This is the face that customers bolt their tools to: ISO 9409-1-40-4-M6, with four M6 on 40, a 6 H7 pin hole on the same circle, a 25 H7 recess 6 deep and a 50 h8 rim.

Behind it is the last reducer of a robot arm. Call its output face zero. The tool face must be at 12 mm. The output has a 20 mm recess, 2.5 deep, eight M3 threads on a 38 circle, half a pitch off the pin's direction, and a slip hole for a 3 mm dowel at radius 19, opposite the tool pin. A lip seal, 50 × 58 × 4, runs on the rim between 4 and 8 mm, and is already in place when the flange goes in. Loads: 400 N at the tool face, 34 N m of twist. Tools are changed often. 1,000 a year.

Tool threads that are used often, and a seal running on the rim, call for steel. I turn it from C45 and nickel plate it. Face, rim and recess come from one chucking, so that tools sit true. Turning leaves a spiral that would pump grease past the seal's lip, so the rim is then plunge-ground to Ra 0.2 to 0.8 before plating, on a mandrel that grips the recess and stops on the face, so that it stays true to both. The nickel is chemical, of about 500 HV, since bare C45 is too soft for a lip to run on.

Only 12 mm separate reducer and tool. The eight M3 go in from the tool side, with their heads sunk 2 mm below the face. At about 3.8 kN each, friction carries 8 × 3.8 × 0.15 × 19 mm = 87 N m, against 34. Half a pitch round from the pin, their 6 mm counterbores keep 1.7 mm of metal to the M6 threads and to the pin hole.

A 20 mm spigot, 2 high, centres the flange on the reducer, and a 3 mm dowel pressed into the flange sets the angle. The first 4 mm of the rim taper from 46.4 mm, which opens the seal's lip as the flange slides in.

CAD program (FreeCAD, mm):

```python
"""Tool flange. z runs from the wrist centre toward the tool: the reducer's output face is at z = 85, the tool face at z = 97."""

import FreeCAD as App
import Part
from FreeCAD import Vector
from math import cos, radians, sin

HAND = 97  # wrist centre to the flange
SLIP = 0.02  # a pilot is this much under its H7 bore
GRIP_FIT = 0.02  # the seat of a small bearing or of a pin is this much under it
PITCH = {3: 0.5, 4: 0.7, 5: 0.8, 6: 1, 8: 1.25, 10: 1.5}
CLEARANCE = {3: 3.4, 4: 4.5, 5: 5.5, 6: 6.6, 8: 9, 10: 11}


def polar(r, angle):
    return r * cos(radians(angle)), r * sin(radians(angle))


def ring(pcd, count, start=0):
    return [polar(pcd / 2, start + 360 * k / count) for k in range(count)]


def turned(profile):
    """Revolves a half section (diameter, z) about z."""
    points = [Vector(d / 2, 0, z) for d, z in profile]
    section = Part.Face(Part.makePolygon(points + points[:1]))
    return section.revolve(Vector(0, 0, 0), Vector(0, 0, 1), 360)


def drilled(points, d, bottom, top):
    return [Part.makeCylinder(d / 2, top - bottom, Vector(x, y, bottom)) for x, y in points]


def tapped(z, points, m, depth):
    return (drilled(points, m, z - depth, z + 0.5)
            + drilled(points, m - PITCH[m], z - depth - 2 * PITCH[m], z))


def passing(z, points, m, depth, sink):
    """The sink is a counterbore (diameter, height) above the mouth."""
    return (drilled(points, CLEARANCE[m], z - depth - 0.5, z + 0.5)
            + drilled(points, sink[0], z, z + sink[1]))


def reamed(z, points, d, depth, through=False):
    if through:
        return drilled(points, d, z - depth - 0.5, z + 0.5)
    return (drilled(points, d, z - depth, z + 0.5)
            + drilled(points, round(d) - 0.2, z - depth - 1.5, z))


# Closed wrist reducer
J6_WAVE_FRONT = 13  # height of the output face
J6_WAVE_OUTPUT_BOLTS = ring(38, 8, 22.5)
J6_WAVE_PIN = (-19, 0)  # its place on the output
J6_WAVE_DOWEL = (3, 10)
WAVE_RECESS = (20, 2.5)
J6_SEAT = 72
FLANGE, FLANGE_RECESS, FLANGE_PCD, FLANGE_PIN = 50, (25, 6), 40, 6  # ISO 9409-1-40-4-M6
FLANGE_THICK = HAND - J6_SEAT - J6_WAVE_FRONT


def steps(*sections, ends=0.5):
    """(diameter, from, to) one above the other, with a chamfer at both ends. A gap between two is a cone, and (diameter, z) is its edge."""
    points = [(d, z) for d, *heights in sections for z in heights]
    (d0, z0), (d1, z1) = points[0], points[-1]
    return [(d0 - 2 * ends, z0), (d0, z0 + ends), *points[1:-1], (d1, z1 - ends), (d1 - 2 * ends, z1)]


J6_FACE = J6_SEAT + J6_WAVE_FRONT
FLANGE_TAPER = (46.4, 4)  # DIN 3760: it opens the seal's lip at 24 degrees
TOOL_THREADS = tapped(HAND, ring(FLANGE_PCD, 4, 45), 6, 10.5)
FLANGE_SCREWS = passing(HAND - 5, J6_WAVE_OUTPUT_BOLTS, 3, FLANGE_THICK - 5, sink=(6, 5.5))
PIN_HOLES = (reamed(HAND, [(FLANGE_PCD / 2, 0)], FLANGE_PIN, 7)
             + reamed(HAND, [J6_WAVE_PIN], J6_WAVE_DOWEL[0] - GRIP_FIT, FLANGE_THICK, through=True))

outside = steps((WAVE_RECESS[0] - SLIP, J6_FACE - 2, J6_FACE),
                (FLANGE_TAPER[0], J6_FACE),
                (FLANGE - SLIP, J6_FACE + FLANGE_TAPER[1], HAND))
inside = [(0, J6_FACE - 2),
          (0, HAND - FLANGE_RECESS[1]),
          (FLANGE_RECESS[0], HAND - FLANGE_RECESS[1]),
          (FLANGE_RECESS[0], HAND - 0.5),
          (FLANGE_RECESS[0] + 1, HAND)]

part = turned([*outside, *reversed(inside)])
for hole in TOOL_THREADS + FLANGE_SCREWS + PIN_HOLES:
    part = part.cut(hole)

result = part.removeSplitter()
Part.show(result)
```
